- The user's thumb pushes this piece sideways through a drill-like tool to reverse its motor; it can be pushed from either side.
- Datum: centre of the guide slots, on the tool's middle plane.
- Slots in both housing halves (glass-filled nylon): 17.3 mm long, 7.3 mm high, corners about 3 mm. Their inner end faces are 14.5 mm from the middle plane; the outside of the housing is about 19.5 mm from it.
- It moves a switch lever by a 3.2 mm pin that rises from below to the datum's height. The lever's top is 3.9 mm below the datum, its pivot 24.5 mm behind the pin.
- Travel: 4 mm each way, with firm stops that take a 50 N push.
- Runs dry, in dust and splashes. 60,000 a year.

A bar right through the tool serves both thumbs with one piece. At 54 mm long it stands about 7.5 mm out on each side in the middle, and still 3.5 mm on the side that has been pushed.

Acetal slides dry on glass-filled nylon without sticking. The bar is 17 x 7 mm, 0.15 mm clear of its slots all round. A flange ends 10.5 mm from the middle, so it meets the guide faces after exactly 4 mm. It overlaps them by about 1.8 mm front and rear over 2.5 mm of height; 50 N on that 9 mm² is under 6 MPa.

A slot 3.5 mm wide takes the lever's pin and runs along the tool, because the pin swings on an arc and shifts 0.3 mm fore and aft. Two pockets from below leave walls of 2 to 2.5 mm, so the moulding cools evenly. Slot and pockets draw in the same direction.

The model, in CadQuery:

```python
"""Rotation slider."""

import cadquery as cq

DRAFT = 1.5
FINE = 0.5
SLIDER, SLIDER_HALF, SLIDER_STOP, SLIDER_TRAVEL = (153.5, -39.3, 17, 7), 27, 14.5, 4

_, _, length, height = SLIDER
slider = (
    cq.Workplane("XY")
    .box(length, 2 * SLIDER_HALF, height)
    .edges("|Y")
    .fillet(3)
    .faces("<Y or >Y")
    .edges()
    .chamfer(0.6)
)
stops = cq.Workplane("XY").box(length + 4, 2 * (SLIDER_STOP - SLIDER_TRAVEL), 2.5)  # meets the guides at both ends of the travel
slider = slider.union(stops)

floor = cq.Workplane("XY", origin=(0, 0, -height / 2))
pockets = (
    cq.Sketch()
    .push([(0, k * 14.3) for k in (-1, 1)])
    .rect(length - 5, 20.5)
    .reset()
    .vertices()
    .fillet(2)
)
slider = slider.cut(floor.placeSketch(pockets).extrude(height - 2, taper=DRAFT))
slider = slider.cut(floor.slot2D(12, 3.5).extrude(height - 2, taper=FINE))  # for the switch's pin

result = slider
```
